When a robot's core is thrown, a slack spring of 22 mm diameter can come in over the end of a winch module and must be pushed aside before it strikes a small servo and its crank, which reach 38.8 mm along the module from its middle, at 9.2 mm above the underside of its foot, and 13.8 mm up at their highest. On the 3 mm thick foot, two M3 screws 29 mm along and 13.5 mm to either side are free to hold the guard, and a post from 0.8 mm left to 4.2 mm right of the centre line offers a quarter-round hollow of 2.1 mm radius, centred 39.9 mm along and 12.8 mm up, which can back a bar from the servo's side and from below only. The blow is estimated at up to 143 N; twelve guards a year are needed, for outdoor use.

A spring must slide off this guard, not hook on it, so I make it a smooth round bow across the module's end. It is 4 mm thick and lies in the post's hollow with 0.1 mm of play.

Nylon won't do, even with the post. Across the full 25.2 mm between the knees, with its ends held, the bow would see 143 × 25.2/8 = 450 N mm, or 72 MPa, which breaks PA12. Backed by the post, the longer free length is 11.8 mm, but the post only props the bow and can't keep it from turning. Held at its other end, it sees up to 143 × 11.8 × 3/16 = 316 N mm, or 50 MPa, and sintered PA12 breaks at about 48 MPa. That is with the bow along the layers, where sintered nylon is strongest.

The legs that carry the bow are weaker still. They are 4 mm thick too, and a blow along the module acts 6.4 mm above their roots in the blocks. Half of it on one leg gives 71.5 × 6.4 = 458 N mm, or 73 MPa; all of it, at an end of the bow, gives 915 N mm, or 146 MPa, three times what PA12 bears. So I have the guard laser-melted in stainless steel 316L, which yields above 350 MPa and bears even that 2.4 times over. It weighs 10.7 g. It is built standing on its feet; the supports under the bow are filed flush, so that it goes into the post's hollow, and the bow is polished, so that the spring slides on it.

Each end runs down into a block 6.8 mm wide and 11.5 mm long on the foot. The screw's head sits in a 6.2 mm recess on 2 mm of steel, below the block's top, so the spring can't catch it. The blocks' upper edges are rounded by 0.7 mm.

The part in build123d (millimetres):

```python
"""Fender. A bow under two of the module's screws. It pushes a slack spring aside before this reaches the servo and its crank."""

from build123d import *

FOOT_X, FOOT_Y = 13.5, 29
FOOT_HOLE = 3.4
FRAME_T = 3
FENDER_D, FENDER_X, FENDER_AXIS, FENDER_KNEE = 4, 12.6, (39.9, 12.8), (16.3, 37.2, 6.4)
FENDER_OUT, FENDER_HEEL, FENDER_TOE, FENDER_H, FENDER_SEAT = 19.4, 24, 35.5, 6.5, 2  # its feet
UP = (Align.CENTER, Align.CENTER, Align.MIN)
DOWN = (Align.CENTER, Align.CENTER, Align.MAX)

# Laser-melted in stainless steel 316L: in nylon, the spring's blow would break the legs
leg = [(FENDER_KNEE[0], FOOT_Y + 2, FENDER_KNEE[2]), FENDER_KNEE, (FENDER_X, *FENDER_AXIS)]
with BuildPart() as fender:
    with Locations(*[(s * (FENDER_X + FENDER_OUT) / 2, (FENDER_HEEL + FENDER_TOE) / 2, FRAME_T) for s in (-1, 1)]):
        Box(FENDER_OUT - FENDER_X, FENDER_TOE - FENDER_HEEL, FENDER_H, align=UP)
    fillet(fender.edges().filter_by_position(Axis.Z, FRAME_T + 1, FRAME_T + FENDER_H), 0.7)
    with BuildLine() as bow:
        FilletPolyline(*leg, *[(-x, y, z) for x, y, z in leg[::-1]], radius=3)
    with BuildSketch(Plane(bow.wire() @ 0, z_dir=bow.wire() % 0)):
        Circle(FENDER_D / 2)
    sweep(path=bow.wire())
    with Locations(*[(s * FOOT_X, FOOT_Y, FRAME_T + FENDER_SEAT) for s in (-1, 1)]):
        Cylinder(3, FENDER_SEAT, align=DOWN)
        Cylinder(3.1, FENDER_H, align=UP, mode=Mode.SUBTRACT)
        Hole(FOOT_HOLE / 2)

result = fender.part
```
